This panel closes the left side of a clean-room machine's cabinet. Positions are y, back from the cabinet's front, and z, up from the floor.

- Cover the side from z 100 to 914 and back to y 705.
- In front, follow the hinged front panel: from y 74 at z 100 to y 0 at z 557, then straight up.
- The frame offers M5 rivet nuts at y 197 and 597, each at z 205, 506 and 807.
- Two M5 countersunk screws pass through at y 260 and 534, z 884, to hold the shroud above. Behind them lies a polypropylene ledge that must be joined to the panel for good.
- Inside, at y 33, z 612, a bush is held by a 4.2 mm tapping screw. A stay pulls on it when the front panel is let go; allow 100 N.
- Outside smooth, easily wiped and free of rust; splashes of water and dilute peroxide.
- 200 a year.

A flat panel with a kinked front edge needs no mould at 200 a year. I rout it from 12 mm white polypropylene sheet, which stands water and peroxide, needs no paint, and can be hot-gas welded to the ledge that backs the shroud's screws.

The thickness does two jobs. It sinks the heads of the M5 screws flush, so that the outside wipes clean. It also takes a blind pilot hole for the stay's bush, 3.2 mm wide and 9 deep, drilled from inside, which leaves 3 mm of closed skin outside.

The six frame screws and the two shroud screws get 5.5 mm clearance holes with countersinks. The front edge follows the front panel's two straight runs. The upper front corner, which people brush against, is rounded to 10 mm.

The part in FreeCAD (millimetres):

```python
"""Left side."""

import math

import FreeCAD as App
import Part
from FreeCAD import Vector

CLEAR = {3: 3.4, 3.5: 3.9, 4: 4.5, 5: 5.5, 6: 6.6, 8: 9}
BASE_Y, DEPTH, BASE_Z = 74, 705, 100
WALL = 12
SIDE_Z, KNEE_Z, SIDE_R = 914, 557, 10
SIDE_SCREW_YS, SIDE_SCREW_ZS = (197, 597), (205, 506, 807)
DECK_Z = 903
LEDGE_H = 38
SHROUD_SCREW_YS = (260, 534)
STAY_Y = 33
STAY_Z = 612
STAY_PILOT = 3.2
STAY_PILOT_DEPTH = 9
UP = Vector(0, 0, 1)
DOWN = Vector(0, 0, -1)


def drill(piece, seats, d, depth, axis):
    """Holes from each seat down its axis."""
    for at in seats:
        piece = piece.cut(Part.makeCylinder(d / 2, depth, at, axis))
    return piece


def countersink(piece, seats, size, depth, axis):
    """Clearance holes with the seat of an ISO 10642 head."""
    for at in seats:
        piece = piece.cut(Part.makeCone(1.12 * size, size / 2, 0.62 * size, at, axis))
    return drill(piece, seats, CLEAR.get(size, size + 0.4), depth, axis)


# The panel lies flat: x runs to the rear, y up from BASE_Z, and the outer face is at z = -WALL
SIDE_SCREWS = [Vector(y, z - BASE_Z, -WALL) for y in SIDE_SCREW_YS for z in SIDE_SCREW_ZS]
SHROUD_SCREWS = [Vector(y, DECK_Z - LEDGE_H / 2 - BASE_Z, -WALL) for y in SHROUD_SCREW_YS]
STAY_GUIDE = Vector(STAY_Y, STAY_Z - BASE_Z, 0)


def make_left_side():
    top = SIDE_Z - BASE_Z
    knee = Vector(0, KNEE_Z - BASE_Z, 0)
    arc_start = Vector(SIDE_R, top, 0)
    arc_end = Vector(0, top - SIDE_R, 0)
    bend = SIDE_R * (1 - math.sqrt(0.5))
    straight = Part.makePolygon([
        arc_end,
        knee,
        Vector(BASE_Y, 0, 0),
        Vector(DEPTH, 0, 0),
        Vector(DEPTH, top, 0),
        arc_start,
    ])
    corner = Part.Arc(arc_start, Vector(bend, top - bend, 0), arc_end).toShape()
    profile = Part.Face(Part.Wire(straight.Edges + [corner]))

    side = profile.extrude(Vector(0, 0, -WALL))
    side = countersink(side, SIDE_SCREWS + SHROUD_SCREWS, 5, WALL, UP)
    return drill(side, [STAY_GUIDE], STAY_PILOT, STAY_PILOT_DEPTH, DOWN)


result = make_left_side()
Part.show(result)
```
